A stepper motor drives a sampling frame up and down. So that a trapped finger stops it, the motor floats on four springs. Design the carrier between motor and springs, which must also trip two inductive switches.

Heights are from the plate below, positions from the motor's axis. The springs are 10 mm across and hold the carrier's underside at 16. It moves 6 down and 4 up, guided by four 4 mm shoulder screws at x = ±30, y = ±17. The motor stands on top: 42.3 square, M3 threads on a 31 mm square, and a pilot 22 across and 2 high facing down, with the lead screw through it.

The switches look forward from y = 30, at x = ±13, with a range of 2.5. Their faces span heights 15 to 22 and 22 to 29. At rest both must see metal; moving up must free the lower, moving down the upper. If a switch fails, the motor pushes with 200 N. 150 a year.

The switches sense steel, so the carrier is steel and trips them itself. A 2 mm DC01 plate, 76 × 50, is laser cut, bent once and zinc plated.

Its rear edge folds up into a flag whose face lies at y = 29, 1 mm from the switches. The flag's height does the timing. At 11.5 over the underside its top is at 27.5 at rest, well over the middle of the upper switch. After sinking 6 it is at 21.5, just below that switch's face. The flag's flat part begins at 20, and a rise of 4 takes it to 24, clear of the lower switch. Only the bend then still stands before the top 2 mm of that switch's face, so its release must be tested. So must its sight of the flag at rest: the flat then covers only those 2 mm, and the bend is 1.3 mm from the middle of the face.

The guide holes are 4.3, so the plate slides without binding. A 22.3 mm hole centres the motor's pilot, and four of 3.4 take its screws.

At 200 N the plate bends between motor and guide screws: 100 × 14.5 / (43.2 × 2² / 6) = 50 MPa, about a third of its yield strength.

The model, in FreeCAD:

```python
"""Cradle. Carries the frame's motor; the flag at its rear stands before two switches. z = 0 is its underside, at rest 16 above the plate below"""

import math
import FreeCAD as App
import Part
from FreeCAD import Vector

STEPPER_PITCH = 31
STEPPER_PILOT = 22
CRADLE, CRADLE_T, CRADLE_R, CRADLE_GUIDES, CRADLE_PIN, CRADLE_PLAY = (76, 50), 2, 2, (60, 34), 4, 0.3
FLAG_H = 11.5
CLEAR = {1.6: 1.8, 2: 2.2, 3: 3.4, 4: 4.5, 5: 5.5, 6: 6.6, 8: 9}


def square(w, h=None):
    return [(s * w / 2, t * (h or w) / 2) for s in (-1, 1) for t in (-1, 1)]


def bend(x, y, z, radius):
    """The quarter arc about (y, z) from straight below it to its +y side."""
    c = radius * math.sqrt(0.5)
    return Part.Arc(Vector(x, y, z - radius), Vector(x, y + c, z - c), Vector(x, y + radius, z)).toShape()


CRADLE_POSTS = square(*CRADLE_GUIDES)

t, r, x, y = CRADLE_T, CRADLE_R, CRADLE[0] / 2, CRADLE[1] / 2

# Side profile of the folded sheet
outer = Part.makePolygon([Vector(-x, y, t), Vector(-x, -y, t), Vector(-x, -y, 0), Vector(-x, y, 0)])
flag = Part.makePolygon([
    Vector(-x, y + r + t, r + t),
    Vector(-x, y + r + t, FLAG_H),
    Vector(-x, y + r, FLAG_H),
    Vector(-x, y + r, r + t),
])
profile = Part.Wire(outer.Edges + [bend(-x, y, r + t, r + t)] + flag.Edges + [bend(-x, y, r + t, r)])
cradle = Part.Face(profile).extrude(Vector(CRADLE[0], 0, 0))

holes = []
for points, d in ((CRADLE_POSTS, CRADLE_PIN + CRADLE_PLAY), (square(STEPPER_PITCH), CLEAR[3]), ([(0, 0)], STEPPER_PILOT + 0.3)):
    holes += [Part.makeCylinder(d / 2, t + 2, Vector(px, py, -1)) for px, py in points]

result = cradle.cut(holes).removeSplitter()
Part.show(result)
```
